Upper arm and forearm of a small desktop robot each need a stiff member between two joint shells. One length serves both. Measure from the end nearer the shoulder; sizes in mm.

- Sockets in the shells: 20.4 square, floors 96 apart, 27 deep at the near end and 28 at the far end
- M4 screws enter through the socket walls at 7 (upper arm) or 12 (forearm) from the near end and 9 from the far end, on three or four sides. They must clamp without play
- A sleeve with a 20.2 square bore covers the 41 mm between the sockets
- Worst bending: 12 N·m, estimated, when the shoulder runs into its stop
- Low mass, since the shoulder lifts it
- 100 a year, indoors

Standard 20 × 20 T-slot profile fits the sockets with 0.2 mm on each side, and its slots settle the fastening. M4 slot nuts slide to wherever the screws come, so the same piece suits both screw patterns and needs no drilling or tapping. The only work is one saw cut to 96 mm.

With its slots and 4.2 mm bore, the section keeps a modulus of about 740 mm³. The worst bending gives 12,000 N·mm ÷ 740 mm³ = 16 MPa, a small part of what 6063-T6 bears. Stiffness matters more here than strength, and aluminium gives it at about 47 g (180 mm² × 96 mm × 2.7 g/cm³).

A plain square tube would be lighter, but each screw would need a threaded insert or a nut held inside it.

CAD program (OpenSCAD, mm):

```openscad
// Link core.

$fn = 96;
eps = 0.01;

FOREARM = 165;
DRUM_FLOOR_X = 38;
CAP_FLOOR_X = 31;
// 20 x 20 T-slot profile, slot 6
PROFILE = 20;
PROFILE_R = 1;
PROFILE_BORE = 4.2;
PROFILE_SLOT = [[3.1, -eps], [3.1, 1.8], [5.5, 1.8], [5.5, 3.4], [2.8, 6.1], [0.4, 6.1], [0, 6.4]]; // half width, depth
CORE_LENGTH = FOREARM - CAP_FLOOR_X - DRUM_FLOOR_X;

// A slot in the face at y = face, from the half of its outline.
function slot_outline(half, face) = concat(
    [for (p = half) if (p[0] > 0) [-p[0], face - p[1]]],
    [for (i = [len(half) - 1 : -1 : 0]) [half[i][0], face - half[i][1]]]
);

module profile_section() {
    difference() {
        offset(r = PROFILE_R)
            square(PROFILE - 2 * PROFILE_R, center = true);
        circle(d = PROFILE_BORE);
        for (a = [0 : 90 : 270])
            rotate(a)
                polygon(slot_outline(PROFILE_SLOT, PROFILE / 2));
    }
}

linear_extrude(height = CORE_LENGTH)
    profile_section();
```
